- Finger surface on the hand lever of an optical module; its colour tells the user which type of module it is.
- Datum, mm: x centreline, y port face, z nose underside, lever closed.
- It sits on a steel crossbar, 0.6 thick, z 11.7–12.3. The bar is 2.1 wide at the middle (y 3.4–5.5), bulges back to y 6.6 near x ±4.5, and ends at y 1.7–4.5. Two 1.0 holes pass through it at x ±4.4, y 4.5.
- The bar bends down into legs with outer faces at x ±8.85.
- The module's roof lies below, at z 10.8.
- The lever swings 55° forward about y 3.5, z 1.8. Nothing may rise above z 13.4 on the way, or pass x ±10.
- Pull: 30 N forward, by one finger.
- Inside network equipment, so flame-rated. 100,000 a year.

A separate cap would need clips, and there is hardly room for them between roof and swing limit. The grip is therefore moulded straight over the crossbar, in blue flame-rated nylon 6. The plastic wraps the bar and runs through its two holes, so it can neither slide nor peel off.

It is 1.8 thick, from z 11.1 to 12.9. That puts 0.6 above and below the steel and leaves 0.3 over the roof. The height is set by the swing: the rear lobes pass highest, at about z 13.35.

In plan the grip follows the bar with 0.3 over its front and rear edges. The waist gives the fingertip a hollow, and the lobes beside it stop the finger from slipping sideways. At the ends it covers the legs by 0.45 and stays at x ±9.3. Top and bottom edges are rounded at 0.25 for the finger.

CAD program (CadQuery, mm):

```python
"""Grip."""

import math

import cadquery as cq

EDGE_R = 0.25
BLOCK_Y = 9
BAIL_SHEET = 0.6
BAIL_X = 8.25
GRIP_HALF, GRIP_Z, GRIP_H = 9.3, 11.1, 1.8
GRIP_Y, GRIP_END, WAIST_Y, WAIST_END = 1.4, 4.8, 3.1, 5.8
SCOOP_X, LOBE_X, LOBE_Y, LOBE_FOOT = 6.2, 4.7, 6.9, 6.9
BAR_Z, SKIN, KEY_HOLE = GRIP_Z + (GRIP_H - BAIL_SHEET) / 2, 0.3, (4.4, 4.5, 1)  # crossbar, the plastic over its edges, and its key holes


def sheet_u(half, knee, t):
    """The base of a U of sheet with its two bends: inner half width, the height where the legs begin, and thickness."""
    bend, outer, d = half - t, 2 * t, math.sqrt(0.5)
    return (
        cq.Workplane("XZ", origin=(0, BLOCK_Y, 0))
        .moveTo(-bend - outer, knee)
        .threePointArc((-bend - outer * d, knee + outer * d), (-bend, knee + outer))
        .lineTo(bend, knee + outer)
        .threePointArc((bend + outer * d, knee + outer * d), (bend + outer, knee))
        .lineTo(bend + t, knee)
        .threePointArc((bend + t * d, knee + t * d), (bend, knee + t))
        .lineTo(-bend, knee + t)
        .threePointArc((-bend - t * d, knee + t * d), (-bend - t, knee))
        .close()
        .extrude(BLOCK_Y)
    )


def grip_plan(inset=0, foot_r=0):
    """The grip's wavy outline in x and y; with an inset, that of the crossbar inside it. foot_r rounds the feet of the lobes."""
    front, rear, foot = GRIP_Y + inset, GRIP_END - inset, LOBE_FOOT - inset / 2
    points = [
        (foot, rear),
        (LOBE_X + 1.2 - inset, LOBE_Y - 0.6 - inset / 2),
        (LOBE_X - inset / 2, LOBE_Y - inset),
        (LOBE_X / 2, WAIST_END + 0.35 - inset),
        (0, WAIST_END - inset),
    ]
    # the spline's parameter is the length along its chords
    knots = [0.0]
    for a, b in zip(points, points[1:]):
        knots.append(knots[-1] + math.dist(a, b))
    lobe = cq.Edge.makeSpline(
        [cq.Vector(*p) for p in points],
        tangents=[cq.Vector(-1, 1), cq.Vector(-1, 0)],
        parameters=knots,
    )

    outline = (
        cq.Workplane("XY")
        .spline(
            [(0, WAIST_Y + inset), (SCOOP_X / 2, WAIST_Y + inset - 0.6), (SCOOP_X + 0.6, front)],
            tangents=[(1, 0), (1, 0)],
        )
        .lineTo(GRIP_HALF, front)
        .lineTo(GRIP_HALF, rear)
    )
    if foot_r:
        # halve the interval down to where the round touches the lobe
        low, high = 0.0, knots[1]
        for _ in range(50):
            u = (low + high) / 2
            touch, along = lobe.positionAt(u, mode="parameter"), lobe.tangentAt(u, mode="parameter")
            if touch.y - foot_r * along.x < rear + foot_r:
                low = u
            else:
                high = u
        out = cq.Vector(along.y, -along.x)
        centre = touch + out * foot_r
        middle = centre - (out + cq.Vector(0, 1)).normalized() * foot_r
        outline = outline.lineTo(centre.x, rear).threePointArc(middle, touch)
        lobe = lobe.trim(u, knots[-1])
    else:
        outline = outline.lineTo(foot, rear)

    outline = outline.newObject([lobe]).toPending().mirrorY()
    # clean joins the two halves of each wave into one edge
    return cq.Face.makeFromWires(outline.val()).clean()


def make_crossbar():
    """The bail's crossbar and bends, the part of it that lies in the grip."""
    keys = (
        cq.Workplane("XY")
        .pushPoints([(-KEY_HOLE[0], KEY_HOLE[1]), KEY_HOLE[:2]])
        .circle(KEY_HOLE[2] / 2)
        .extrude(GRIP_Z + GRIP_H)
    )
    plan = cq.Workplane(obj=grip_plan(SKIN)).extrude(GRIP_Z + GRIP_H).cut(keys)
    return sheet_u(BAIL_X, BAR_Z - BAIL_SHEET, BAIL_SHEET).intersect(plan)


def grip_body():
    plan = grip_plan(foot_r=0.5)
    plan = plan.fillet2D(0.5, [v for v in plan.Vertices() if abs(v.X) > GRIP_HALF - 0.01])
    return (
        cq.Workplane(obj=plan)
        .extrude(GRIP_H)
        .faces("<Z or >Z")
        .edges()
        .fillet(EDGE_R)
        .translate((0, 0, GRIP_Z))
    )


result = grip_body().cut(make_crossbar())
```
